- Job: a strip under a pool cleaning robot that leads loose grit sideways to a suction mouth.
- Datum: the tray's flat underside. The pool floor lies 14 mm below it.
- Mates with a straight groove between two ribs on that underside: 52 mm long, 4 mm deep, 2.8 mm wide at the bottom and 3.0 mm at its mouth.
- The robot is pushed with only 1.5 N, so the strip may not rub on a flat floor. Grit should find as little gap as possible; 2 mm is allowed for.
- It must give way to pebbles and recover.
- Chlorinated water to 35 °C.
- 240,000 a year, four to a robot.

The section is the same all along, so I extrude it in TPE and cut it to the groove's 52 mm. TPE bends over a pebble and needs no curing.

The strip is 12 mm high. From the underside, 14 mm up, that leaves a 2 mm gap before the foot is squeezed. TPE keeps its volume, and 13.1 mm² of foot goes into 11.5 mm² of groove, so the rest moves out at the mouth and lowers the edge by about 0.5 mm. Fitted, the strip clears a flat floor by about 1.5 mm. The blade tapers from 1.2 mm below the foot to 1.0 mm at its edge, thin enough to bend over a pebble.

The foot holds without glue or screws. It is 3.2 mm wide, with small barbs to 3.5 mm, in a groove of about 2.9 mm, so it is squeezed all along. Its top narrows to 2.6 mm and finds the groove by itself. Just outside the groove the foot slopes in to the blade.

The model, in CadQuery:

```python
"""Squeegee."""

import cadquery as cq

FLOOR_Z = 14
SQUEEGEE_GAP = 2  # over the floor, before the foot is squeezed: the jet is too weak to drag a blade that touches
SQUEEGEE_SIDE = [(0.5, SQUEEGEE_GAP - FLOOR_Z), (0.6, -5), (1.6, -4), (1.6, -3), (1.75, -3), (1.6, -1.8), (1.75, -1.8), (1.6, -0.4), (1.3, 0)]  # a barbed foot
SQUEEGEE = [*SQUEEGEE_SIDE, *((-y, z) for y, z in reversed(SQUEEGEE_SIDE))]
SQUEEGEE_LENGTH = 52

ALONG_X = "YZ"  # sketches in y, z

strip = cq.Workplane(ALONG_X).polyline(SQUEEGEE).close().extrude(SQUEEGEE_LENGTH / 2, both=True)

result = strip
```
